- Fixes a pulley housing under a ceiling plate, three in each hoist: 180,000 a year.
- Datum: inner face of the housing's base, where the head bears. Above it lie 2 mm of housing, then 1.8 mm of plate, both with 7.3 mm holes that the screw must centre on each other.
- An M5 flange nut, 5 mm high, sits on the plate. The ceiling is 11.5 mm from the datum.
- A sheave turns 4.5 mm below the datum, so the head must stay clear of it.
- The head is reached only from inside the housing, by a key.
- A longer version will serve as a swivel pin through a 2 mm base with 0.4 mm of end play. Head and shoulder should be common to both.
- Load about 150 N when hauling, perhaps 570 N in a snatch. Damp air.

Length is squeezed between nut and ceiling. Housing, plate and nut take 8.8 mm, and the ceiling is at 11.5 mm. An 11 mm screw passes the nut by 2.2 mm and stops 0.5 mm short of the ceiling.

The head is 11 mm across and only 3 mm high, which leaves 1.5 mm to the sheave. It takes a 3 mm hexagon key, 2.5 mm deep.

Below the head is a 7 mm shoulder, 2.4 mm long. It passes through the housing and 0.4 mm into the plate, so it centres the two, yet ends inside the plate and lets the nut clamp them. On the longer version the same 0.4 mm becomes the swivel's play.

Strength is no issue: 570 N on an M5 thread is about 40 MPa. The screw is cold headed from C10C wire, its thread is rolled, and it is zinc plated.

The model, in FreeCAD:

```python
"""Shoulder screw, upside down: z = 0 is the datum under the head, and the shank, which points up in the hoist, runs to -z."""

import math

import FreeCAD as App
import Part
from FreeCAD import Vector

HOUSING_T = 2
SWIVEL_PLAY = 0.4
BOLT_D, BOLT_PITCH, BOLT_L, BOLT_HEAD, BOLT_H, BOLT_KEY, KEY_DEEP = 5, 0.8, 11, 11, 3, 3, 2.5
JOURNAL_D, JOURNAL_L, RUN_OUT = 7, HOUSING_T + SWIVEL_PLAY, 1.2

BLANK_D, THREAD_FROM = BOLT_D - 0.65 * BOLT_PITCH, -JOURNAL_L - RUN_OUT  # of the rolled thread
BOLT_TOP = [(0, BOLT_H), (BOLT_HEAD / 2 - 1, BOLT_H), (BOLT_HEAD / 2, BOLT_H - 1), (BOLT_HEAD / 2, 0), (JOURNAL_D / 2, 0), (JOURNAL_D / 2, -JOURNAL_L), (BLANK_D / 2, -JOURNAL_L)]
length = BOLT_L

profile = [(0, -length), (BOLT_D / 2, -length), (BOLT_D / 2, THREAD_FROM), (BLANK_D / 2, THREAD_FROM), *BOLT_TOP[::-1]]
outline = Part.makePolygon([Vector(x, 0, z) for x, z in profile + profile[:1]])
screw = Part.Face(outline).revolve(Vector(0, 0, 0), Vector(0, 0, 1), 360)

key_r = BOLT_KEY / math.cos(math.pi / 6) / 2
corners = [Vector(key_r * math.cos(i * math.pi / 3), key_r * math.sin(i * math.pi / 3), BOLT_H) for i in range(6)]
key = Part.Face(Part.makePolygon(corners + corners[:1])).extrude(Vector(0, 0, -KEY_DEEP))

result = screw.cut(key)
Part.show(result)
```
